A mobile robot's two drive wheels hang on sprung arms that turn about one common axis. This part ties the arms together so that both wheels rise and fall as one. 100 a year.

Datum: the pivot axis, at the robot's middle.
- The arms are 24 mm wide, centred 164 mm to each side. Their flat undersides lie 13 mm below the axis and can be tapped.
- The wheel axles are 160 mm behind the axis.
- Worst load: one wheel hangs free in a hole and the other arm must hold it, a twist of 35 N·m.
- The free wheel may then sag no more than 2 mm against the other.
- The arms swing 5° down and 2° up. The chassis plate is 42 mm below the axis.
- Free room: 55 to 125 mm behind the axis, and 185 mm to each side.

The load is twist, so torsional stiffness sets the section. A flat bar of 50 x 15 mm in 6061-T6 has a torsion constant of about 45,000 mm⁴. Over the 304 mm between the arms, 35 N·m turns it by 0.009 rad, which is 1.4 mm at the wheel. A 10 mm bar would allow 4.5 mm and fail the limit. The stress is only about 11 MPa.

A closed tube would be stiffer for its weight, but it needs end fittings. The flat bar is sawn to 352 mm, flush with the arms' outer faces, and drilled in a jig.

Each end has two 6.6 mm holes for M6 screws, 32 mm apart along the arm. They take the twist as a couple of 35,000 / 32 = 1,094 N a screw. With the arms fully down, low screw heads still clear the chassis plate by more than 1 mm.

The model, in CadQuery:

```python
"""Cross beam.

The origin is on the floor at the robot's middle, below the wheel axles; Z is up and the front is toward -Y.
The pivot axis, the brief's datum, runs along X at Y = -160, Z = 91.
"""

import cadquery as cq


def both(size):
    return -size, size


CLEAR = {3: 3.4, 4: 4.5, 5: 5.5, 6: 6.6, 8: 9.0}
ARM_X = 164
ARM_W = 24
ARM_H = 26
PIVOT_Z = 91
BEAM, BEAM_Y, BEAM_HOLES = (2 * ARM_X + ARM_W, 50, 15), -75, both(16)  # ties the arms together, so that the body can't roll on its springs
BEAM_Z = PIVOT_Z - ARM_H / 2 - BEAM[2]
BEAM_SCREWS = [(x, BEAM_Y + y) for x in both(ARM_X) for y in BEAM_HOLES]

beam = (
    cq.Workplane("XY", origin=(0, 0, BEAM_Z))
    .center(0, BEAM_Y)
    .box(*BEAM, centered=(True, True, False))
    .center(0, -BEAM_Y)
    .pushPoints(BEAM_SCREWS)
    .circle(CLEAR[6] / 2)
    .cutBlind(BEAM[2])
)

result = beam
```
